This piece joins a drone's arm tube to the upright face of a corner post, so that the arm can be unbolted. s runs along the tube's axis from the point where it meets the post's face.

- The tube is 34 mm outside and 32 mm inside, starts at s 5, and rises 7 degrees from level.
- The post is 10 mm thick there, with an 18 mm bore of which 2.5 mm is free for a pilot. Four M4 x 16 screws come through it on a 25 mm circle, 30 degrees either side of vertical, above and below.
- A 3 mm dowel, 8 mm long, sits 12.5 mm below the axis, 2.5 mm of it in the post.
- Rivets of 2.4 mm go through tube and spigot at s 13 and 33, on both sides, 12 degrees below the middle.
- Plugs 14.6 mm across must pass through from the tube.
- Rotor thrust: 43 N at s 372.
- Outdoors; 200 a year.

Bending at the post is 43 x 0.372 = 16 N m. The piece is round about the tube's axis except for its root, so I turn it from 6061 and then face the root at 7 degrees on an angle plate. That puts the arm's rise into this one face and leaves tube and post plain.

Inside the tube it is 31.75 mm in diameter, 0.25 mm under the bore for epoxy, over 70 mm of length. That gives about 7,000 mm² of bond. It is bored to 29 mm, a wall of 1.4 mm, which sees about 16 MPa near the root.

The first 11 mm stay thick, with only a 16 mm way for the plugs, so that the M4 threads have metal round them. A 36 mm collar stops the tube and widens the seat on the post. A pilot 2 mm long centres the arm, and a blind hole for the dowel sets its angle.

CAD program (OpenSCAD, mm):

```openscad
// Arm spigot.

$fn = 96;

DIHEDRAL = 7;
TUBE_D = 34;
TUBE_WALL = 1;
TUBE_BORE = TUBE_D - 2 * TUBE_WALL;
TUBE_S = 5;
COLLAR_D = 36;
TUBE_PLAY = 0.25;  // on the diameter, in and round drawn tube
SPIGOT_D = TUBE_BORE - TUBE_PLAY;
SPIGOT_L = 75;  // bonded into the tube over its whole length
SPIGOT_BORE = 29;
SPIGOT_BASE = 11;
SPIGOT_WAY = 16;  // the way passes the motor's plug
PILOT_D = 18;
PILOT_L = 2;
ROOT_PCD = 25;
ROOT_SCREWS = [for (a = [60, 120, 240, 300]) ROOT_PCD / 2 * [cos(a), sin(a)]];  // v, h
DOWEL_D = 3;
DOWEL_L = 8;
DOWEL_OUT = 2.5;
DOWEL_H = -12.5;  // clocks the arm, shut in between two blind holes
ROOT_RIVET_S = [13, 33];
ROOT_RIVET_DIP = 12;
PITCH = 0.7;  // M4
LEAD_IN = 0.3;
RIVET_HOLE = 2.5;
BOTH = [1, -1];
SPIGOT_THREAD = [4, 7.2];  // diameter, depth

// Puts z = 0 on the root face, z out of the work and x up the face.
module on_spigot_face() {
    rotate([0, DIHEDRAL - 90, 0]) children();
}

// A hole down from z = 0, open above.
module hole(d, depth) {
    translate([0, 0, -depth]) cylinder(d = d, h = depth + 1);
}

// A tapped hole's core runs three pitches deeper than its thread.
module tapped_hole(d, depth) {
    hole(d, depth);
    hole(d - PITCH, depth + 3 * PITCH);
}

// Radius and station along the arm, turned about x.
module spigot_body() {
    rotate([0, 90, 0])
        rotate_extrude()
            polygon([
                [SPIGOT_WAY / 2, -5],
                [COLLAR_D / 2, -5],
                [COLLAR_D / 2, TUBE_S],
                [SPIGOT_D / 2, TUBE_S],
                [SPIGOT_D / 2, SPIGOT_L - 1],
                [SPIGOT_D / 2 - 0.6, SPIGOT_L],
                [SPIGOT_BORE / 2, SPIGOT_L],
                [SPIGOT_BORE / 2, SPIGOT_BASE],
                [SPIGOT_WAY / 2, SPIGOT_BASE]
            ]);
}

// Clears the root face round the pilot and everything beyond its end.
module pilot_cutter() {
    r = PILOT_D / 2 - 0.025;
    rotate_extrude()
        polygon([
            [r, 0],
            [COLLAR_D, 0],
            [COLLAR_D, PILOT_L + 10],
            [0, PILOT_L + 10],
            [0, PILOT_L],
            [r - LEAD_IN, PILOT_L],
            [r, PILOT_L - LEAD_IN]
        ]);
}

module spigot_end_holes() {
    for (p = ROOT_SCREWS)
        translate([p[1], p[0], 0]) tapped_hole(SPIGOT_THREAD[0], SPIGOT_THREAD[1]);
    translate([DOWEL_H, 0, 0]) hole(DOWEL_D, DOWEL_L - DOWEL_OUT);
}

module spigot_side_holes() {
    for (side = BOTH, s = ROOT_RIVET_S)
        translate([s, 0, 0])
            rotate([-side * (90 + ROOT_RIVET_DIP), 0, 0])
                translate([0, 0, SPIGOT_D / 2]) hole(RIVET_HOLE, 3);
}

difference() {
    spigot_body();
    // upright once the arm is raised
    on_spigot_face() {
        pilot_cutter();
        spigot_end_holes();
    }
    spigot_side_holes();
}
```
